Once per turn, a scanner's turntable must tell its controller where home is. A slotted optical switch is fixed beside the shaft; this part breaks its beam.

Requirements:
- Shaft 20 mm, with a flat 9 mm from its axis.
- It is clamped axially between a ring 23.5 mm across and the belt pulley. The pulley stack is laid out for 0.76 mm here, and its end cap can close 0.3 mm further, so that it always clamps.
- Switch: its slot is 3 mm high and opens toward the shaft. Prongs begin 21.5 mm from the axis and the slot's throat lies at 26 mm. The flag's level is near the slot's middle.
- Speed 20 rpm, no load.
- The home angle is calibrated after assembly, so it must stay put but needn't be exact.
- Pieces a year: 1,500.

Flat, thin and unloaded: a laser-cut blank does it, in 0.76 mm stainless 304, which needs no coating and blocks the light fully. With about a millimetre free on each side, the blade needs no bending to reach the slot.

A 30 mm disc gives the clamp a full face to grip. From it a blade tapers to 6 mm wide and reaches 24.7 mm from the axis. It covers most of the prongs' depth and stays 1.3 mm short of the throat. The tip's corners are rounded.

The bore follows the shaft with its flat, 0.15 mm clear all round, so the flag can go on only one way. That clearance allows a little turn before clamping. It doesn't matter, since the angle is calibrated once the stack is tight, and so the bore can stay as the laser leaves it. Tumbling takes off burrs that would hold the faces apart.

The part in FreeCAD (millimetres):

```python
"""Table flag."""

import FreeCAD as App
import Part
from FreeCAD import Vector

SWING_BEARING = (20, 37, 9)  # a 6904, on the scanner's other axis; only its bore counts here, which is this shaft's diameter too
SHAFT_FLAT = 9
TABLE_FLAG_FIT = 0.15
TABLE_FLAG_T = 0.76
TABLE_FLAG_R = 25


def outline(corners, height):
    """A plate through corners (x, y, radius), counter-clockwise."""
    points = [Vector(x, y, 0) for x, y, r in corners]
    plate = Part.Face(Part.makePolygon(points + points[:1])).extrude(Vector(0, 0, height))
    for radius in sorted({r for x, y, r in corners if r}, reverse=True):
        places = [Vector(x, y, height / 2) for x, y, r in corners if r == radius]
        edges = [e for e in plate.Edges if any(e.CenterOfMass.isEqual(p, 1e-5) for p in places)]
        plate = plate.makeFillet(radius, edges)
    return plate


JOURNAL = SWING_BEARING[0] / 2


def flag_bore(gap, height):
    """A round bore with a flat, that far from its shaft."""
    bore = Part.makeCylinder(JOURNAL + gap, height)
    return bore.cut(Part.makeBox(5, 20, height, Vector(SHAFT_FLAT + gap, -10, 0)))


def ring_and_blade(blade, bore, height):
    """A ring round a bore, and a blade along x that breaks the fork's beam."""
    return Part.makeCylinder(15, height).fuse(blade).cut(bore).removeSplitter()


reach = TABLE_FLAG_R - 0.3
side = [(0, -10, 0), (reach - 8, -3, 8), (reach, -3, 1.5)]
blade = outline(side + [(x, -y, r) for x, y, r in side[::-1]], TABLE_FLAG_T)
flag = ring_and_blade(blade, flag_bore(TABLE_FLAG_FIT, TABLE_FLAG_T), TABLE_FLAG_T)

result = flag
Part.show(result)
```
